Two of these carry a brick gripper: each hangs under a central plate and holds the gripper's two halves, one at either end. From the middle of its length, it meets the plate above at 110 mm to both sides, and the halves below at 426 mm to both sides.

All four joints are alike: two M12 screws, 18 mm off the joint's centre both across and along, on one diagonal, and a 10 mm dowel at the centre that locates the joint. The screws are tightened to 35 kN. Each end carries about 115 kg with its bricks, and the arm swings and stops briskly. Weight counts, since every kilogram here is taken from the robot's load. 800 a year.

Each end is a cantilever from the central plate, and a hollow section gives the most stiffness for its weight. I take box section in 6061-T6, 80 wide, 50 high and 5 thick. The worst place is the screw hole nearest the load, 298 mm from it: 115 x 9.81 x 298 = 336 N m, which gives about 21 MPa. That leaves plenty for hard stops, and the end sags less than 1 mm.

It is sawn to 940 mm, which leaves 44 mm beyond the outer joints. Holes go through one wall only, the top one at the plate and the bottom one at the halves. The screws then clamp a single wall and can't crush the tube.

5 mm of aluminium is too little for an M12 thread, so the wall has clearance holes, and separate nut plates slide in from the ends. A 9.98 mm reamed hole at each joint grips the dowel. Drilling in a jig keeps all four joints in step.

The part in CadQuery (millimetres):

```python
"""Cross tube."""

import cadquery as cq

DOWEL_HOLE = 9.98
CLEARANCE = {3: 3.4, 4: 4.5, 5: 5.5, 6: 6.6, 8: 9, 10: 11, 12: 13.5, 16: 17.5, 20: 22}
ROWS = 3
ROW_PITCH = 284
CROSS_TUBE = (80, 50, 5)
CROSS_LENGTH = ROWS * ROW_PITCH + 88
SIDES = (-1, 1)
HALF_X = ROWS * ROW_PITCH / 2
HUB_BOLT_X = 110
SPINE_BOLTS = [(way * 18, -way * 18) for way in SIDES]

wide, high, wall = CROSS_TUBE

bore = (
    cq.Workplane("XY")
    .box(wide - 2 * wall, CROSS_LENGTH, high - 2 * wall)
    .edges("|Y")
    .fillet(wall / 2)
)
piece = (
    cq.Workplane("XY")
    .box(wide, CROSS_LENGTH, high)
    .edges("|Y")
    .fillet(1.5 * wall)
    .cut(bore)
)

# hub joints through the top wall, end joints through the bottom wall
for y, up in ((HUB_BOLT_X, 1), (HALF_X, -1)):
    joints = [(0, way * y) for way in SIDES]
    bolts = [(u, v + dv) for u, v in SPINE_BOLTS for _, dv in joints]
    drilled = cq.Workplane("XY").pushPoints(bolts).circle(CLEARANCE[12] / 2).extrude(up * high / 2)
    reamed = cq.Workplane("XY").pushPoints(joints).circle(DOWEL_HOLE / 2).extrude(up * high / 2)
    piece = piece.cut(drilled).cut(reamed)

result = piece
```
